Between a valve's piston stem and its two stacked diaphragms sits a small thrust piece. It pushes the diaphragms onto a ring-shaped seat. Heights are from the top of the diaphragms where they lie on the seat.

- Seat land: 5.2 to 5.5 mm in diameter.
- Diaphragms: 0.08 mm nickel alloy foil each, when free a dome of 53.5 mm crown radius that bulges towards the stem, easily scratched and prone to fatigue if bent sharply.
- Stem: flat end, 5.5 mm across, at 3.92 mm when shut.
- Guide: fixed 7.0 mm steel bore from 0.8 to 2.7 mm.
- Force: 228 N shut. Travel: 0.4 mm upward, with the diaphragms following by their own spring.
- Runs dry in air, without grease, at -10 to 80 °C.
- 3,000 a year.

Running dry against a steel bore and thin foil suggests a polymer that bears load and slides without grease. I turn the button from polyimide rod. On the stem's 24 mm² the 228 N makes about 9.5 MPa. The seat's land loads it harder: its 2.5 mm² puts about 90 MPa on the foils, which spread it at roughly 45° through their 0.16 mm to 7.9 mm², so about 29 MPa on the button. Polyimide takes over 100 MPa in compression.

The lower face is a crown of 40 mm radius. Foil wrapped round it bends in both directions, from its free dome to the opposite curve, which changes its stress by about 205,000 / 0.7 × 0.04 × (1/40 + 1/53.5) = 510 MPa; a 20 mm radius would make that about 800 MPa. Annealed foil yields at about 400 MPa and would lose some of its dome, so the diaphragms must be of cold-rolled foil. The crown drops 0.08 mm between the seat's land and the centre, so a height of 4.0 mm fills the 3.92 mm to the stem.

The diameter is 6.9 mm, with 0.1 mm of play in the guide, and it covers the whole land. The top is flat for the stem and has a 0.2 mm chamfer. It is turned first and the crown last, without a pip in the middle that would mark the foil.

The crown's rim has a 0.5 mm radius. When the valve is shut, gas outside the seat presses the foil up against it, and a sharp corner there can scratch and crease the foil. Inside the radius the crown still reaches 6.0 mm across, past the land and the 5.8 mm to which its load spreads.

The part in CadQuery (millimetres):

```python
"""Button, crown down. Z = 0 is the crown's lowest point, 0.08 mm below the brief's datum."""

import cadquery as cq

EDGE = 0.2
PLAY = 0.1
GUIDE_D = 7
BUTTON_D, BUTTON_H, CROWN_R = GUIDE_D - PLAY, 4, 40
RIM_R = 0.5  # gas presses the foil against the crown's rim

crown = cq.Workplane("XY", origin=(0, 0, CROWN_R)).sphere(CROWN_R)

button = (
    cq.Workplane("XY")
    .circle(BUTTON_D / 2)
    .extrude(BUTTON_H)
    .faces(">Z")
    .edges()
    .chamfer(EDGE)
    .intersect(crown)
    .edges(cq.NearestToPointSelector((0, 0, 0)))  # the rim, by its centre
    .fillet(RIM_R)
)

result = button
```
